- Extends a suction gripper at each end and carries its two outermost cups. It is the first thing to hit an obstacle, so it must be quick to replace.
- Datum: the gripper's centre, x along its length.
- Middle plate: 140 mm wide, 10 mm thick, ends at x = 190, with M4 threads at x = 184, 35 mm either side of the centreline. The part lies against its underside.
- Cups: 35 mm in diameter, at x = 222, normally 52.5 mm either side. They must slide inward to about 20 mm.
- Their holders have an M20 thread, clamped between a 27 mm hexagon and a 30 mm nut.
- Each cup pulls up to 32 N; a knock at the tip may reach 200 N.
- 2,000 a year.

Because it will get bent, the part should be cheap and come off with two screws. It is a flat blank of 5052-H32, 62 × 140 × 6 mm, cut by laser with no forming. That alloy dents and bends before it cracks.

It overlaps the middle plate by 12 mm, where two M4 screws hold it. A 200 N knock stresses it most when it lands on a corner. Nearly all of it then goes through the strip outside that slot, 20 mm further in and about 6.7 mm wide: 200 × 20 / (6.7 × 6² / 6) = 100 MPa, where the alloy yields at 160 MPa or more. From above, it levers on the inner edge, 6 mm behind the screws, and pulls with 200 × 62 / 6 = 2,070 N, mostly on the nearer screw; an M4 of class 8.8 bears 5,100 N.

Two slots, 22 mm wide, take the M20 holders. They start 6.5 mm from the centreline, so at their inner ends the two 35 mm cups just touch, and they end at 63.5 mm, leaving 6.5 mm of edge. The outer corners have a 5 mm radius, because they meet hands and panels first. One drawing serves both ends, turned half round.

The part in FreeCAD (millimetres):

```python
"""End plate."""

import FreeCAD as App
import Part
from FreeCAD import Vector

CLEAR = {3: 3.4, 4: 4.5, 5: 5.5, 6: 6.6, 8: 9, 10: 11}  # ISO 273
GRIP_L = 480
GRIP_W = 140
END_T = 6
GRIP_R = 5
MIDDLE_L = 380
END_OVERLAP = 12
SLOT_W = 22
SLOT_PITCH = 31.7
END_SLOT_IN = 6.5
END_CUP_ROW = 52.5
END_CUP_X = 7 * SLOT_PITCH
END_SCREWS = [(184, y) for y in (-35, 35)]


def slot(x, y, length, width):
    """A slot along Y, centred on (x, y), through the plate."""
    r = width / 2
    low = y - length / 2 + r
    high = y + length / 2 - r
    a, b = Vector(x + r, low, 0), Vector(x + r, high, 0)
    c, d = Vector(x - r, high, 0), Vector(x - r, low, 0)
    wire = Part.Wire([
        Part.LineSegment(a, b).toShape(),
        Part.Arc(b, Vector(x, high + r, 0), c).toShape(),
        Part.LineSegment(c, d).toShape(),
        Part.Arc(d, Vector(x, low - r, 0), a).toShape(),
    ])
    return Part.Face(wire).extrude(Vector(0, 0, END_T))


length = (GRIP_L - MIDDLE_L) / 2 + END_OVERLAP
plate = Part.makeBox(length, GRIP_W, END_T, Vector(GRIP_L / 2 - length, -GRIP_W / 2, 0))
corners = [
    e for e in plate.Edges
    if e.BoundBox.ZLength > END_T / 2 and abs(e.CenterOfMass.x - GRIP_L / 2) < 0.01
]
plate = plate.makeFillet(GRIP_R, corners)

outer = END_CUP_ROW + SLOT_W / 2
cuts = [
    slot(END_CUP_X, side * (END_SLOT_IN + outer) / 2, outer - END_SLOT_IN, SLOT_W)
    for side in (-1, 1)
]
cuts += [Part.makeCylinder(CLEAR[4] / 2, END_T + 2, Vector(x, y, -1)) for x, y in END_SCREWS]

result = plate.cut(cuts)
Part.show(result)
```
